Open wafer cassettes sit on a pod stage through this base. Datum: wafer axis, stage top; y towards the port; mm.

**Stage:** pins 12 × 13 high at (±115, 80), (0, −120), for 90° grooves with apex at z 14.5. M4 threads at (±110, 45), (−26, −104). A hook rises behind y 44 and presses on a lip at z 8. Leads rise at (50, −102).

**Cassette:** foot 240 × 170 about y 15, on z 22; H bar 8 × 200 at y −20. M5 guides at (±140, 50), (±94, −90).

**Sides:** collar, inner faces x ±164, y 100–165, M4 at y 112.5, 152.5, z 19. Stay: M3 at (−167, 62), z 16.

**Front:** lock, 120 wide, at y −132, M4 at x ±32, z 16.

**Below z 20:** M4 piers at (±150, −100), (±150, 24), (±100, −147); sensors at (±150, −37), looking up at x ±155, M3 at (±144, −48), (±144, −26).

9 kg, tilting 20°. 20 yearly.

Pins below and cassette above must agree closely, so both seats are milled in one piece of 6061-T6 and anodised.

It is 25 thick, from z 3 to 28, so it hangs on the pins and never rests on the stage. The nest is 6 deep, with its floor at z 22, which leaves 7.5 over the grooves' apex. The nest has 0.2 of play on each side, and a slot 3 deep takes the H bar.

Outside a core 260 wide the underside is cut away to a deck of 8. Piers and sensors fit beneath it, and 8 mm holes let the sensors see the cassette. Towards the port the full thickness runs out to the sides, where collar and stay need threads.

The hook's opening leaves a lip 5 thick. Channels in the underside lead the cables to the lock and both sensors. Three sunk M4 screws hold the base when it leans.

CAD program (build123d, mm):

```python
"""Adapter base. Origin on the floor under the wafers' axis: the stage's top, z 0 in the brief, lies at LOAD_Z, 900 up."""

import math
from collections import namedtuple
from build123d import *

UP = (0, 0, 1)
DOWN = (0, 0, -1)
RIGHT = (1, 0, 0)
FRONT = (0, -1, 0)
BACK = (0, 1, 0)
CUT = Mode.SUBTRACT


def pm(half, middle=0):
    """The two places that lie half to each side of middle."""
    return (middle - half, middle + half)


def grid(*axes):
    """Every point with one of the given values on each axis."""
    xs, ys, zs = (a if isinstance(a, (tuple, list)) else (a,) for a in axes)
    return [(x, y, z) for x in xs for y in ys for z in zs]


def seat(at, up=UP, along=None):
    """The place of a unit: its origin at `at`, its z along `up`, its x along `along`."""
    return Plane(at, x_dir=along or (BACK if abs(up[0]) > 0.9 else RIGHT), z_dir=up).location


def point(place, at):
    return tuple(round(v, 4) for v in (place * Pos(*at)).position)


def heading(place, way):
    return tuple(round(v, 6) for v in (place * Pos(*way)).position - place.position)


class Screws(namedtuple("Screws", "d length grip way heads kind", defaults=["Cap"])):
    """A pattern of like screws: thread, length, what they pass before the thread begins, the way they go in, and where their heads bear."""

    def on(self, *places):
        return self._replace(way=heading(places[0], self.way), heads=[point(p, h) for p in places for h in self.heads])

    @property
    def mouths(self):
        return [tuple(Vector(head) + Vector(self.way) * self.grip) for head in self.heads]


Thread = namedtuple("Thread", "pitch clear coarse head key")
METRIC = {3: Thread(0.5, 3.4, 3.6, 5.5, 2.5), 4: Thread(0.7, 4.5, 4.8, 7, 3), 5: Thread(0.8, 5.5, 5.8, 8.5, 4), 6: Thread(1, 6.6, 7, 10, 5), 8: Thread(1.25, 9, 10, 13, 6),
          10: Thread(1.5, 11, 12, 16, 8), 12: Thread(1.75, 13.5, 14.5, 18, 10), 16: Thread(2, 17.5, 18.5, 24, 14)}
LOAD_Z = 900
CARRIER_FACE = 166
STAGE_HALF = 128
STAGE_R = 16
COUPLING_PINS = [(-115, 80, LOAD_Z), (115, 80, LOAD_Z), (0, -120, LOAD_Z)]  # SEMI E57
ADAPTER_WAY = (50, -102, LOAD_Z)
CLAMP_Y = 50
LIP_Y = CLAMP_Y - 6
LIP_TOP = LOAD_Z + 8
CARRIER_UNDER = LOAD_Z + 3
GROOVE_APEX = 14.5
GROOVE_FROM, GROOVE_L = 0.72, 52  # the grooves also take the inner set of pins, at 0.8 of the radius
ADAPTER_HALF = 167
ADAPTER_TOP = 928
COLLAR_YS = (100, CARRIER_FACE - 1)
COLLAR_T = 3
HOOD_YS = (-160, 86)
ADAPTER_FRONT = -STAGE_HALF - 4
HOOD_LOCK_SIZE = (120, 40, 24)
HOOD_LOCK_SCREWS = Screws(4, 40, 32, BACK, grid(pm(32), ADAPTER_FRONT - 32, ADAPTER_TOP - HOOD_LOCK_SIZE[2] / 2))
ADAPTER_SCREWS = Screws(4, 25, 16, DOWN, [(x, y, LOAD_Z + 16) for x, y in ((-110, 45), (110, 45), (-26, -104))])  # one beside each pin: the adapter is a guard, and stays on its stage
NEST_HALF, NEST_YS, NEST_DEEP, NEST_R = 120.2, (-70.2, 100.2), 6, 7  # for a cassette's foot of 240 x 170, whose first wafer then lies as a pod's does
H_BAR_Y, H_BAR_SLOT = -20, (200, 8.2, 3)
FRONT_GUIDE_X = 94  # under the first wafer the hand's tines pass between the front pair, 5 clear
GUIDE_BLOCKS = [Pos(*at) for at in grid(pm(NEST_HALF + 20), 50, ADAPTER_TOP)] + [seat(at, UP, BACK) for at in grid(pm(FRONT_GUIDE_X), NEST_YS[0] - 20, ADAPTER_TOP)]  # their flanks lead the foot in
GUIDE_BLOCK_SCREW = Screws(5, 16, 6, DOWN, [(0, 0, 6)])
DECK_UNDER, CORE_HALF, CORE_REAR = ADAPTER_TOP - 8, STAGE_HALF + 2, 42  # the base overhangs its core at the sides and front
PIER_SIZE, PIER_X, PIER_YS, FRONT_PIER = (25, 30, 30), 150, (-100, 24), (100, -147)
CRADLE_ZS = (DECK_UNDER - PIER_SIZE[2] - 8, DECK_UNDER - PIER_SIZE[2])
SIDE_PIERS = [seat((side * PIER_X, y, 0), UP, (side, 0, 0)) for side in (-1, 1) for y in PIER_YS]
FRONT_PIERS = [seat(at, UP, FRONT) for at in grid(pm(FRONT_PIER[0]), FRONT_PIER[1], 0)]
SIDE_PIER_SCREW, FRONT_PIER_SCREW = (Screws(4, length, DECK_UNDER + 3 - z, DOWN, [(0, 0, DECK_UNDER + 3)]) for length, z in zip((50, 40), CRADLE_ZS))
CASSETTE_SENSOR_Y = -37
LENS_X = 5
LEAD_WAY_TOP = CARRIER_UNDER + 14
CASSETTE_SENSORS = [seat((side * PIER_X, CASSETTE_SENSOR_Y, DECK_UNDER), UP, (side, 0, 0)) for side in (1, -1)]  # they look up at the cassette's side walls
CASSETTE_SENSOR_SCREWS = Screws(3, 10, 4, DOWN, grid(-6, pm(11), 4))
STAY_ENDS = ((62, 916), (116, 1120))
STAY_SCREWS = Screws(3, 6, COLLAR_T, RIGHT, [(-ADAPTER_HALF - COLLAR_T, y, z) for y, z in STAY_ENDS], "Button")


def collar_screws(side):
    return Screws(4, 12, COLLAR_T, (-side, 0, 0), grid(side * ADAPTER_HALF, pm(20, sum(COLLAR_YS) / 2), ADAPTER_TOP - 9), "Button")


SKETCH_PLANES = {"X": (Plane.YZ, RIGHT), "Y": (Plane.XZ, BACK), "Z": (Plane.XY, UP)}


def outline(corners):
    """A sketch face through corners (u, v) or (u, v, radius); a negative radius is a chamfer."""
    spots, stations = [Vector(*c[:2]) for c in corners], []
    for k, corner in enumerate(corners):
        here = spots[k]
        if len(corner) < 3 or not corner[2]:
            stations.append([here])
            continue
        back, on = (spots[k - 1] - here).normalized(), (spots[(k + 1) % len(spots)] - here).normalized()
        if corner[2] < 0:
            stations.append([here - back * corner[2], here - on * corner[2]])
            continue
        half = math.acos(back.dot(on)) / 2
        leg, rise = corner[2] / math.tan(half), corner[2] / math.sin(half) - corner[2]
        stations.append([here + back * leg, here + (back + on).normalized() * rise, here + on * leg])
    edges = []
    for station, following in zip(stations, stations[1:] + stations[:1]):
        if len(station) > 1:
            edges.append(Edge.make_three_point_arc(*station) if len(station) == 3 else Edge.make_line(*station))
        if (following[0] - station[-1]).length > 1e-6:
            edges.append(Edge.make_line(station[-1], following[0]))
    return Face(Wire(edges))


def rect(us, vs, radius=0):
    return [(us[0], vs[0], radius), (us[1], vs[0], radius), (us[1], vs[1], radius), (us[0], vs[1], radius)]


def pad(axis, sketch, span, mode=Mode.ADD):
    """Extrudes a sketch over span along an axis; its u and v are y, z for X; x, z for Y; x, y for Z."""
    plane, way = SKETCH_PLANES[axis]
    face = sketch if isinstance(sketch, Face) else outline(sketch)
    extrude(face.moved(Pos(Vector(way) * min(span)) * plane.location), abs(span[1] - span[0]), dir=way, mode=mode)


def block(xs, ys, zs, mode=Mode.ADD):
    pad("Z", rect(xs, ys), zs, mode)


def boss(d, length, places, way=UP, mode=Mode.ADD):
    with Locations(*[seat(at, way) for at in places]):
        Cylinder(d / 2, length, align=(Align.CENTER, Align.CENTER, Align.MIN), mode=mode)


def bore(d, length, places, way=UP):
    boss(d, length, places, way, CUT)


def slots(d, length, places, way, along, play):
    """Holes drawn out by play to both sides."""
    extrude([outline(rect(pm(d / 2 + play), pm(d / 2), d / 2)).moved(seat(at, way, along)) for at in places], length, dir=way, mode=CUT)


def clearance_holes(screws, sunk=0):
    bore(METRIC[screws.d].clear, screws.grip, screws.heads, screws.way)
    if sunk:
        bore(METRIC[screws.d].head + 1, sunk, screws.heads, tuple(-v for v in screws.way))


def tapped_holes(screws, through=0):
    """Blind holes are tapped 1.5 pitches past the tip and drilled 2 further."""
    pitch = METRIC[screws.d].pitch
    depth = through or screws.length - screws.grip + 1.5 * pitch
    bore(screws.d, depth, screws.mouths, screws.way)
    if not through:
        bore(screws.d - pitch, depth + 2 * pitch, screws.mouths, screws.way)


def groove_ends():
    return [[Vector(GROOVE_FROM * x, GROOVE_FROM * y, z) + Vector(x, y).normalized() * run for run in (0, GROOVE_L)] for x, y, z in COUPLING_PINS]


def coupling_underside(top):
    """Three radial V grooves to SEMI E57, and the lip that the clamp hook comes down on."""
    for start, end in groove_ends():
        along = Plane(start, x_dir=(-end.Y, end.X, 0), z_dir=end - start)
        extrude(outline([(-GROOVE_APEX, 0), (GROOVE_APEX, 0), (0, GROOVE_APEX)]).moved(along.location), GROOVE_L, dir=along.z_dir, mode=CUT)
    for front, low in ((LIP_Y, LOAD_Z), (LIP_Y - 10, LIP_TOP)):
        pad("Z", rect(pm(9), (front, CLAMP_Y + 35), 5), (low, top), CUT)


def both_sides(corners):
    """An outline from its right half."""
    return corners + [(-c[0], *c[1:]) for c in corners[::-1]]


half, narrow, (step, rear), front = ADAPTER_HALF, ADAPTER_HALF - COLLAR_T, COLLAR_YS, ADAPTER_FRONT
notch, beyond = HOOD_LOCK_SIZE[0] / 2 + 9, half + 20
with BuildPart() as base:
    pad("Z", both_sides([(notch, front, 8.5), (notch, HOOD_YS[0], 3), (half - 28, HOOD_YS[0], 6), (half, front, 6), (half, step - 10), (narrow, step - 3, 10), (narrow, rear)]), (CARRIER_UNDER, ADAPTER_TOP))
    pad("Z", both_sides([(beyond, -beyond), (beyond, CORE_REAR), (CORE_HALF, CORE_REAR, 9), (CORE_HALF, front, STAGE_R)]), (CARRIER_UNDER, DECK_UNDER), CUT)
    pad("Z", rect(pm(NEST_HALF), NEST_YS, NEST_R), (ADAPTER_TOP - NEST_DEEP, ADAPTER_TOP), CUT)
    slots(*H_BAR_SLOT[1:], [(0, H_BAR_Y, ADAPTER_TOP - NEST_DEEP)], DOWN, RIGHT, H_BAR_SLOT[0] / 2)
    coupling_underside(ADAPTER_TOP)
    for ends in groove_ends():  # round, as the cutter leaves them
        for at, side in zip(ends, (1, -1)):
            flank = outline([(0, 0), (GROOVE_APEX, 0), (0, GROOVE_APEX)]).moved(seat(at, UP, (-side * at.Y, side * at.X, 0)) * Plane.XZ.location)
            revolve(flank, Axis(at, UP), 180, mode=CUT)
    block(pm(7, ADAPTER_WAY[0]), (front - 10, CASSETTE_SENSOR_Y), (CARRIER_UNDER, LEAD_WAY_TOP), CUT)  # ways for the leads of lock and sensors
    block(pm(CORE_HALF + 1), pm(7, CASSETTE_SENSOR_Y), (CARRIER_UNDER, LEAD_WAY_TOP), CUT)
    bore(8, ADAPTER_TOP - DECK_UNDER, [point(place, (LENS_X, 0, 0)) for place in CASSETTE_SENSORS])
    clearance_holes(CASSETTE_SENSOR_SCREWS.on(*CASSETTE_SENSORS), 4)
    clearance_holes(SIDE_PIER_SCREW._replace(grip=3).on(*SIDE_PIERS, *FRONT_PIERS), 5)
    clearance_holes(ADAPTER_SCREWS, ADAPTER_TOP - LOAD_Z - ADAPTER_SCREWS.grip)
    for screws in (collar_screws(-1), collar_screws(1), STAY_SCREWS, HOOD_LOCK_SCREWS, GUIDE_BLOCK_SCREW.on(*GUIDE_BLOCKS)):
        tapped_holes(screws)

result = base.part
```
